Filter for the floor of a pool skimmer's debris basket. It lets the water out and keeps in anything over 0.25 mm.
- The basket's plastic frame is moulded round it, 3 mm thick, and both mould halves clamp the sheet in every opening.
- Finished openings fill a field of 182.9 x 253.2 mm; the sheet is centred on it.
- The mould is 1.6 per cent larger than the finished frame.
- The flat floor around the field is 200 mm long and 263 mm wide, and the sheet must not show at its edges.
- Carries 0.5 kg of wet leaves when lifted out.
- Chlorinated water and sun; 20,000 a year.

Woven polyester with 200 micron openings stops what the brief names, and at 0.2 mm thick it takes little of the 3 mm frame. The frame's bars carry the leaves, so the cloth spans only one small opening at a time.

Its size follows from the mould, not from the finished basket. There the openings measure 185.8 x 257.3 mm. A sheet of 190 x 261.2 mm still reaches about 2 mm under the plastic on every side, and the lap stays about 2 mm in the finished piece, because the plastic sets through the weave and draws the cloth in as it shrinks. Across the basket the sheet ends about 3 mm inside the floor's edge, so no threads show.

It is a plain rectangle, cut on a steel-rule die, and can go into the mould either way up.

The model, in OpenSCAD:

```openscad
// Floor mesh.

$fn = 96;

lattice_pitch = 31;
lattice_rows = 6;
lattice_step = 42.2;
mesh_t = 0.2;
mesh_lap = 4;  // the lap allows for the mould's shrinkage scale
lattice_l = lattice_rows * lattice_pitch;
lattice_y = 3 * lattice_step;
floor_mesh_size = [lattice_l + mesh_lap, 2 * (lattice_y + mesh_lap)];

linear_extrude(mesh_t)
    square(floor_mesh_size, center = true);
```
